A small board carries the two position switches of an air-driven valve. Positions are x, y from the valve's axis, in mm.

- Cover: a 56 mm round recess with M3 screws at (±22, 0). The board must slide ±0.3 in y, to set the lying switch.
- A 24 mm cam moves through the middle.
- Lying switch: pins 0.7 square at x −9.08, −4 and 1.08, y −20.85. Two pegs, 2.15 across and 1.5 long, at x −8.15 and 0.15, y −16.1, take the cam's side push.
- Upright switch: the same pins at x −5.08, 0 and 5.08, y 16.5.
- Four 0.25 mm² wires arrive from a duct below, a well in the cover 38 mm wide in x and 51 mm long in y, with 17 mm corners, round a 28 mm collar. On the x axis it lies between 14 and 19 mm from the valve's axis; toward ±y it is wider, and the switches' pins end in it. Their joints must not carry any pull; a 2.5 mm cable tie is available.
- Signals of up to 50 V, up to 80 °C.
- 1,500 boards a year.

The board is a ring of 1.6 mm FR4, etched and drilled, 54 mm outside with a 26 mm hole. Both edges keep 0.7 mm of clearance, to the recess and to the cam, when the board is slid 0.3 mm to one side.

The screw holes are slots, 3.2 mm wide and 0.6 mm longer in y, which gives the ±0.3 mm of setting. The lying switch's pegs sit in 2.2 mm holes, so the cam's push goes into the board and not into the soldered pins. The pegs are shorter than the board is thick and do not stand out below.

A 0.7 mm square pin measures 0.99 mm across its corners, so its holes are 1.2 mm. The wires get 0.9 mm holes in a row at x 16.5, 2.54 mm apart, straight above the middle of the duct.

Two slots, 16.8 and 21.2 mm from the axis, take the cable tie, where the duct reaches out to 24.8 mm. It grips the wires in the duct before they turn up to their holes.

CAD program (FreeCAD, mm):

```python
"""Indicator board."""

import FreeCAD as App
import Part
from FreeCAD import Vector

RUN = 0.05
M3_CLEAR = 3.2
BOARD_D = 54
BOARD_HOLE = 26
BOARD_T = 1.6
BOARD_SCREW_X = 22
BOARD_SLIDE = 0.6  # the board is set in its slots so that the shut contact breaks at 0.4 of lift
WELL_W = 38
COLLAR_D = 28
SWITCH_H = 6.5
BUTTON_X = 4
PEG_D = 2.15
PEG_PITCH = 8.3
LEG_OUT = 1.5
LEG_PITCH = 5.08
SHUT_SWITCH_Y = -12.85
OPEN_SWITCH_Y = 16.5
PAD_PITCH, PAD_HOLES = 2.54, {"SW1": 1.2, "SW2": 1.2, "J1": 0.9}
TIE_R, TIE_ANGLE, TIE_PITCH, TIE_SLOT_L, TIE_SLOT_W = 19, 305, 4.4, 2.2, 1.4  # two slots in the board for a heat-stabilised 2.5 mm cable tie
BOARD_SCREWS = [(BOARD_SCREW_X, 0), (-BOARD_SCREW_X, 0)]
PEGS = [(k * PEG_PITCH / 2 - BUTTON_X, SHUT_SWITCH_Y - SWITCH_H / 2) for k in (-1, 1)]
LOOP_R = (COLLAR_D + WELL_W) / 4
PADS = {"SW1": [(k * LEG_PITCH - BUTTON_X, SHUT_SWITCH_Y - SWITCH_H - LEG_OUT) for k in (-1, 0, 1)],
        "SW2": [(k * LEG_PITCH, OPEN_SWITCH_Y) for k in (-1, 0, 1)],
        "J1": [(LOOP_R, (k - 1.5) * PAD_PITCH) for k in range(4)]}
TIE = App.Placement(Vector(0, 0, 0), App.Rotation(Vector(0, 0, 1), TIE_ANGLE))
TIE_SLOTS = [TIE * App.Placement(Vector(TIE_R + k * TIE_PITCH / 2, 0, 0), App.Rotation()) for k in (-1, 1)]


def hole(x, y, diameter):
    return Part.makeCylinder(diameter / 2, BOARD_T + 2, Vector(x, y, -1))


def slot(length, width):
    """A slot along y, with length between the centres of its ends."""
    r, h = width / 2, length / 2
    a, b, c, d = Vector(r, -h, -1), Vector(r, h, -1), Vector(-r, h, -1), Vector(-r, -h, -1)
    wire = Part.Wire([
        Part.LineSegment(a, b).toShape(),
        Part.Arc(b, Vector(0, h + r, -1), c).toShape(),
        Part.LineSegment(c, d).toShape(),
        Part.Arc(d, Vector(0, -h - r, -1), a).toShape(),
    ])
    return Part.Face(wire).extrude(Vector(0, 0, BOARD_T + 2))


cuts = [hole(0, 0, BOARD_HOLE)]
for x, y in BOARD_SCREWS:
    cuts.append(slot(BOARD_SLIDE, M3_CLEAR).translated(Vector(x, y, 0)))
for place in TIE_SLOTS:
    cuts.append(slot(TIE_SLOT_L, TIE_SLOT_W).transformed(place.toMatrix()))
for x, y in PEGS:
    cuts.append(hole(x, y, PEG_D + RUN))
for part, places in PADS.items():
    for x, y in places:
        cuts.append(hole(x, y, PAD_HOLES[part]))

board = Part.makeCylinder(BOARD_D / 2, BOARD_T).cut(cuts)

result = board
Part.show(result)
```
